- Low cross-member at each end of a cabinet's stand; it carries two swivelling castors.
- Datum: the middle of its length, at its underside, 68.8 mm above the floor.
- Legs 38.1 mm square stand at both ends, with inner faces at ±256.9 mm.
- Castors pivot at ±204 mm. Each screws into a plate 38.1 mm square under the rail. The plate's M10 nut stands up from the datum by 6.9 mm and measures 19.6 mm across corners; the castor's thread reaches 20.2 mm up.
- A stretcher, 38.1 mm square, meets the inner side 140 mm from the middle, from 2 to 40.1 mm up.
- On a door sill the 186 kg product may rock on two diagonal castors: 186 x 9.81 / 2 = 912 N on one. The wheel trails its pivot by 18 mm.
- 800 needed yearly.

Each castor's nut and thread stand above its plate, so the rail has to be hollow and open below at those two places. I take steel tube of 38.1 x 50.8 x 1.6 mm, sawn to 513.8 mm to fit between the legs, and drill two 22 mm holes in the lower wall at ±204 mm. They leave 1.2 mm round the nut's corners. Until the castors are screwed in, air can leave through the nuts, so no other vent is needed.

The height gives the stretcher a flat seat. The tube's corners have a 2 mm radius, so a 38.1 mm high tube would offer only 34.1 mm of flat.

The castor is 52.9 mm from the leg. With free ends, the leg's share is 912 x 461 / 514 = 818 N, and 818 x 0.0529 = 43 N m. A wheel that trails toward the middle adds 912 x 0.018 = 16 N m. The drilled section has about 2600 mm³, so the stress is at most 23 MPa. Trailing sideways, the wheel twists the rail instead, which suits a tube.

The model, in CadQuery:

```python
"""Castor rail, along x. The origin is the middle of the tube, 25.4 mm above its underside."""

import cadquery as cq

D = 590
TUBE, RAIL_H, TUBE_WALL, TUBE_R = 38.1, 50.8, 1.6, 2
SPAN_Y = D - 2 * TUBE
CASTOR_Y = 204
NUT_HOLE = 22  # takes the weld nut of a castor

length = SPAN_Y
height = RAIL_H

bore = (
    cq.Workplane("XY")
    .box(length, TUBE - 2 * TUBE_WALL, height - 2 * TUBE_WALL)
    .edges("|X")
    .fillet(TUBE_R - TUBE_WALL)
)
nut_holes = (
    cq.Workplane("XY", origin=(0, 0, -height / 2))
    .pushPoints([(-CASTOR_Y, 0), (CASTOR_Y, 0)])
    .circle(NUT_HOLE / 2)
    .extrude(2 * TUBE_WALL, both=True)
)

result = (
    cq.Workplane("XY")
    .box(length, TUBE, height)
    .edges("|X")
    .fillet(TUBE_R)
    .cut(bore)
    .cut(nut_holes)
)
```
